We need the floor of a small satellite, two a year. It carries a 0.5 kg stack of circuit boards through launch; take 52 g, so about 260 N. Origin: the middle of the body, z 0 at the feet of its rails; mm.

- Side walls stand at x ±45, each held by M2 screws at y ±12 and ±34, z 5.5.
- Front and rear panels lie at y ±48, with M1.6 screws at x ±40.3, z 5.5.
- Four M3 rods at (±33, ±37) hold the boards. The lowest board rests at z 11.5.
- Two push rods, 1.95 mm in diameter, slide at (±43, 46). Their 3.4 mm heads come to rest at z 8.5.
- Solar cells are bonded underneath at z 2.5. Their leads come up at (±20, 0) through 3 mm grommets.

Keep it light.

Screws come in from all four sides and rods from above, but the middle carries only solar cells. So this is a tray: 6061, milled from the solid, 6 mm high at the rim, with a floor of 1.5 mm.

The side rims are 6.5 mm wide, enough for blind M2 threads 4 mm deep. At front and rear a 2 mm lip will do, because the panel screws go into the corners. Those I leave solid, and they hold rods, push rods and panel screws together.

On each corner a post 6 mm in diameter rises from z 8.5 to 11.5 as the board's seat. The M3 thread runs through post and corner, 9 mm in all, for about 65 N a rod. The corner's top at 8.5 is also the stop for the push rods' heads.

The pocket's corners have a radius of 3.2 mm, for a 6 mm cutter.

The model, in CadQuery:

```python
"""Bottom deck."""

import cadquery as cq

FACE = 48  # from the middle to the faces that carry the panels
FRAME_T = 3
INNER = FACE - FRAME_T
FRAME_Z = (2.5, 122.5)
CORNER_R = 3.2  # milled inside corners
TRAY_FLOOR = 1.5
TRAY_RIM = (6.5, 8.5)  # width and top
TRAY_LIP, TRAY_CORNER = 2, 11  # the rim at front and rear; square round each rod
LEAD_D = 3  # holes for leads
DECK_LEADS = [(-20, 0), (20, 0)]
TRAY_SCREWS = [(y, 5.5) for y in (-34, -12, 12, 34)]
TAP_DEPTH = 4  # blind tapped holes
M2 = 2
M16 = 1.6
M3 = 3
ARM_Z = 54.5  # height of the panels' middle
PANEL_SCREWS = [(x, z) for x in (-40.3, 40.3) for z in (-49, 49)]  # from the middle of each panel
ROD_PITCH = (66, 74)
STACK_Z = 11.5
RODS = [(sx * ROD_PITCH[0] / 2, sy * ROD_PITCH[1] / 2) for sx in (-1, 1) for sy in (-1, 1)]
SPACER_D = 6
PUSH_AT = (43, 46)  # beside the rear rails' feet, within the 8.5 mm corners on which a CubeSat pusher plate bears
PUSH_D = 2

FRAME_PANEL = [(x, ARM_Z + z) for x, z in PANEL_SCREWS]
PUSH_RODS = [(s * PUSH_AT[0], PUSH_AT[1]) for s in (1, -1)]

rim, top = TRAY_RIM
floor = cq.Workplane("XY", origin=(0, 0, FRAME_Z[0] + TRAY_FLOOR))
corners = (
    floor.rarray(ROD_PITCH[0] + TRAY_CORNER, ROD_PITCH[1] + TRAY_CORNER, 2, 2)
    .rect(2 * TRAY_CORNER, 2 * TRAY_CORNER)
    .extrude(top)
)
pocket = (
    floor.rect(2 * (INNER - rim), 2 * (FACE - TRAY_LIP))
    .extrude(top)
    .cut(corners)
    .edges("|Z")
    .fillet(CORNER_R)
)
spacers = (
    cq.Workplane("XY", origin=(0, 0, top))
    .pushPoints(RODS)
    .circle(SPACER_D / 2)
    .extrude(STACK_Z - top)
)

deck = (
    cq.Workplane("XY", origin=(0, 0, FRAME_Z[0]))
    .rect(2 * INNER, 2 * FACE)
    .extrude(top - FRAME_Z[0])
    .cut(pocket)
    .union(spacers)
    .faces(">Z")
    .workplane(origin=(0, 0, STACK_Z))
    .pushPoints(RODS)
    .hole(M3)
    .pushPoints(DECK_LEADS)
    .hole(LEAD_D)
    .pushPoints(PUSH_RODS)
    .hole(PUSH_D)
)

for s in (1, -1):
    side_taps = (
        cq.Workplane("YZ", origin=(s * INNER, 0, 0))
        .pushPoints(TRAY_SCREWS)
        .circle(M2 / 2)
        .extrude(-s * TAP_DEPTH)
    )
    panel_taps = (
        cq.Workplane("XZ", origin=(0, s * FACE, 0))
        .pushPoints([p for p in FRAME_PANEL if p[1] < top])
        .circle(M16 / 2)
        .extrude(s * TAP_DEPTH)
    )
    deck = deck.cut(side_taps).cut(panel_taps)

result = deck
```
